- Backs the face of a drone's pod where a removable wing butts on. The wing's tubes pass through it and the wing's screws pull on it.
- Datum: axis of the main wing tube, 20 mm in diameter. Aft and up are positive.
- Rear tube, 12 mm: 135 aft, 0.7 up. Both tubes slide out for transport.
- M5 hand screws with 18 mm collars: 35 ahead and 0.8 down; 105 aft and 2.2 up.
- A connector with a 26 x 11 mm body is bonded in at 55 aft, 2.7 up.
- The stub it sits in is a wing section of 278 mm chord, its leading edge 63 ahead, about 34 mm deep outside, with a 1.2 mm shell.
- Load: 210 N upward from the tubes at 3 g.
- One each side, 400 a year.

The pod's shell is only 1.2 mm of plastic, so tubes and screws need something firmer behind it. Even if the main tube alone carried the 210 N, it would press on 20 x 3 mm of wood with 3.5 MPa. That suits 3 mm birch plywood, cut by laser.

The outline fills the stub's inner section and stops 25 mm short of the trailing edge, where the stub becomes too thin to be useful. This gives the plate a bond over nearly the whole face.

The tube holes are 20.25 and 12.25 mm: the tubes slide by hand, yet don't knock. The screw holes are 5.5 mm, so the tubes and not the screws locate the wing. The connector's window leaves only a bond line of 0.08 mm a side. The plate is flat, so the same piece turned over serves the other side.

The part in CadQuery (millimetres):

```python
"""Root wall. The plate lies flat, with x aft from the aircraft's nose and y up from the wing's chord plane; the main tube's axis is at (435, 5.3)."""

import math
import cadquery as cq

GLUE = 0.08
PLY = 3
POD_WALL = 1.2
HALF_SPAN = 1250
ROOT_X = 92
TRAILING_ROOT, TRAILING_TIP = 650, 695
LEADING = [(0, 672), (7, 650), (20, 624), (42, 594), (75, 567), (125, 538), (195, 510), (300, 481), (500, 443), (730, 415), (950, 392), (1158, 372), (1250, 363)]
UPPER = [(0, 0), (1.25, 1.8), (5, 4.3), (10, 6.2), (20, 8.3), (30, 9.1), (40, 9.1), (55, 8.1), (70, 6)]
LOWER = [(0, 0), (1.25, 1.5), (5, 2.55), (12, 3), (22, 2.95)]
TRAILING_HALF = {1: 0.5, -1: 0.7}  # the edge's thickness above and below the chord plane
MAIN_TUBE, REAR_TUBE = (435, 5.3, 20, 17, 824), (570, 6, 12, 10, 800)  # place aft and up, outside, bore, length
TUBE_PLAY = 0.25
WING_SCREW_HOLE = 5.5
WING_SCREWS = [(400, 4.5), (540, 7.5)]
ROOT_PLUG = (490, 8)
ROOT_PLUG_SHELL = (26, 11)


def between(rows, at):
    """The row at any place, on curves that never overshoot the given rows and round off toward the first."""
    places = [math.sqrt(r[0] - rows[0][0]) for r in rows]
    q = math.sqrt(max(at - rows[0][0], 0))
    k = min(sum(p <= q for p in places), len(rows) - 1) - 1
    step = places[k + 1] - places[k]
    t, out = (q - places[k]) / step, []
    for column in list(zip(*rows))[1:]:
        rates = [(column[i + 1] - column[i]) / (places[i + 1] - places[i]) for i in (max(k - 1, 0), k, min(k + 1, len(rows) - 2))]
        m, n = [2 * a * b / (a + b) if a * b > 0 else 0 for a, b in zip(rates, rates[1:])]
        out.append((1 - t) ** 2 * ((1 + 2 * t) * column[k] + t * step * m) + t * t * ((3 - 2 * t) * column[k + 1] + (t - 1) * step * n))
    return out


def leading(x):
    return between(LEADING, HALF_SPAN - x)[0]


def trailing(x):
    return TRAILING_ROOT + (TRAILING_TIP - TRAILING_ROOT) * (x - ROOT_X) / (HALF_SPAN - ROOT_X)


FLAT_SLOPE = {side: rows[-1][1] / (100 - rows[-1][0]) for side, rows in ((1, UPPER), (-1, LOWER))}


def foil(x, side, inset, to):
    """The upper (1) or lower face of the wing at x, laid flat, inset under the skin and ending `to` ahead of the trailing edge."""
    nose, tail, rows = leading(x), trailing(x), UPPER if side > 0 else LOWER
    chord, slope = tail - nose, FLAT_SLOPE[side]
    places = [math.sqrt(u / 100) for u, _ in rows]
    points = [cq.Vector(nose + chord * u / 100, side * (chord * h / 100 + TRAILING_HALF[side] * u / rows[-1][0])) for u, h in rows]
    ways = [cq.Vector(0, side * chord * rows[1][1] / 100 / places[1] * 0.9), cq.Vector(1, -side * slope) * (2 * chord * places[-1])]
    curve = cq.Edge.makeSpline(points, tangents=ways, parameters=places, scale=False)

    back = inset * math.hypot(1, (leading(x + 0.1) - leading(x - 0.1)) / 0.2)
    tangents = [curve.tangentAt(p, mode="parameter") for p in places]
    points = [cq.Vector(p.x + max(back * side * t.y, back - (p.x - nose) / 2), side * max(side * p.y - inset * t.x, 0.3 * side * p.y))
              for p, t in zip(points, tangents)]
    ways[0] = ways[0] * (points[1].y / (side * chord * rows[1][1] / 100))
    curve = cq.Edge.makeSpline(points, tangents=ways, parameters=places, scale=False)

    end = cq.Vector(tail - to, side * (TRAILING_HALF[side] + slope * to - inset * math.hypot(1, slope)))
    return [curve, cq.Edge.makeLine(points[-1], end)]


def rib_outline(x, inset, to):
    """The wing's section at x, laid flat with y along x."""
    upper, lower = (foil(x, side, inset, to) for side in (1, -1))
    end = cq.Edge.makeLine(upper[-1].endPoint(), lower[-1].endPoint())
    return cq.Sketch().face(cq.Wire.assembleEdges([*upper, end, *lower[::-1]])).clean()


def root_plug_window(play=0.5):
    return (
        cq.Workplane("XY", origin=(*ROOT_PLUG, 0))
        .rect(ROOT_PLUG_SHELL[0] + 2 * play, ROOT_PLUG_SHELL[1] + 2 * play)
        .extrude(PLY)
        .edges("|Z")
        .fillet(2.5)
    )


outline = rib_outline(ROOT_X, POD_WALL + GLUE, 25)
more = TUBE_PLAY / 2
screw_hole = WING_SCREW_HOLE

plate = cq.Workplane("XY").placeSketch(outline).extrude(PLY)
for y, z, d, *_ in (MAIN_TUBE, REAR_TUBE):
    plate = plate.cut(cq.Workplane("XY").center(y, z).circle(d / 2 + more).extrude(PLY))
plate = plate.cut(cq.Workplane("XY").pushPoints(WING_SCREWS).circle(screw_hole / 2).extrude(PLY))
plate = plate.cut(root_plug_window(GLUE))

result = plate
```
